A small vertical lift rides on a fast carriage, and its servo stands on this shelf, in line with the screw below. From the screw's axis, the upright back plate's face is 25 behind, with a step cut 2 deeper. The step's ledge carries the shelf. Five above the ledge the plate has a 4 mm dowel hole on the centre line and an M4 clearance hole 9 to each side.

The motor weighs 0.75 kg and is 102 long. It has a 30 mm pilot, four M4 holes on a 46 circle and an 8 mm shaft 25 long, and its flange must sit 10 above the ledge. The coupling starts 2 below the ledge. A sheet cover lies against the shelf 25 to one side of the axis and 24 in front. An emergency stop gives 50 m/s² sideways. Make 120 a year.

What matters is that motor and screw share one axis, so the shelf gets its place from the ledge and a dowel, and the screws only clamp. It is a 10 mm plate of 6061, 50 wide and 51 deep, milled so that the pilot bore and the dowel's seat are true to each other.

In an emergency stop the motor pulls sideways with 0.75 x 50 = 38 N, about 56 mm above the dowel. That is 2.1 N m, or some 85 N between the dowel and the end of the ledge, which is little for a 4 mm pin.

The 30 mm bore runs through for pilot and shaft. The motor's four M4 threads run through as well. The two threads in the rear edge are 10 deep; their core holes stop about 2 mm short of the bore, so I wouldn't make them longer. The front corners are rounded to 3.

The part in OpenSCAD (millimetres):

```openscad
// Motor shelf. The origin lies on the screw's axis, level with the ledge; y is up, and z points to the front.

$fn = 96;
eps = 0.01;

SEAT_Z = 11;
X_BLOCK_H = 24;
SLIDER_Z = [SEAT_Z + X_BLOCK_H, 60];
CARRIAGE_T = 15;
CARRIAGE_Z = SLIDER_Z[1] + CARRIAGE_T;
LIFT_HALF = 25;
LIFT_BACK_T = 10;
LIFT_TOP = 130;
LIFT_AXIS_Z = 110;
LIFT_FRONT = 134;
SHELF_Y = [120, LIFT_TOP];
SHELF_GROOVE = 2;
SHELF_SCREW_X = 9;
// the standard face of a 40 mm servo frame
Z_SERVO_PILOT = 30;
Z_SERVO_CIRCLE = 46;
PITCH = 0.7;  // M4
LEAD_IN = 0.4;
PRESS = 0.02;

SHELF_Z = [CARRIAGE_Z + LIFT_BACK_T - LIFT_AXIS_Z, LIFT_FRONT - LIFT_AXIS_Z];
SHELF_ROOT = SHELF_Z[0] - SHELF_GROOVE;
SHELF_R = 3;

thick = SHELF_Y[1] - SHELF_Y[0];
servo_hole = Z_SERVO_CIRCLE / 2 * sqrt(0.5);

// Holes have their mouth at the origin and run along +z.
module drilled(d, depth) {
    translate([0, 0, -eps])
        cylinder(d = d, h = depth + eps);
}

// A blind thread; the core hole runs two pitches further.
module tapped(thread, depth) {
    drilled(thread, depth);
    drilled(thread - PITCH, depth + 2 * PITCH);
}

// A reamed or bored hole with its lead-in; where a pin is pressed in, d is PRESS under size.
module seat(d, depth) {
    drilled(d, depth);
    translate([0, 0, -eps])
        cylinder(r1 = d / 2 + LEAD_IN + eps, r2 = d / 2, h = LEAD_IN + eps);
}

module shelf_outline() {
    hull() {
        translate([-LIFT_HALF, SHELF_ROOT])
            square([2 * LIFT_HALF, SHELF_Z[1] - SHELF_R - SHELF_ROOT]);
        for (side = [-1, 1])
            translate([side * (LIFT_HALF - SHELF_R), SHELF_Z[1] - SHELF_R])
                circle(r = SHELF_R);
    }
}

// The blank of a lift shelf, with its two threads and its dowel's seat for the back plate.
module shelf(thick) {
    difference() {
        translate([0, thick, 0])
            rotate([90, 0, 0])
                linear_extrude(height = thick)
                    shelf_outline();
        for (x = [-SHELF_SCREW_X, SHELF_SCREW_X])
            translate([x, thick / 2, SHELF_ROOT])
                tapped(4, 10);
        translate([0, thick / 2, SHELF_ROOT])
            seat(4 - PRESS, 7);
    }
}

difference() {
    shelf(thick);
    translate([0, thick, 0])
        rotate([90, 0, 0])
            seat(Z_SERVO_PILOT, thick + eps);
    for (x = [-servo_hole, servo_hole], z = [-servo_hole, servo_hole])
        translate([x, 0, z])
            rotate([-90, 0, 0])
                drilled(4, thick + eps);
}
```
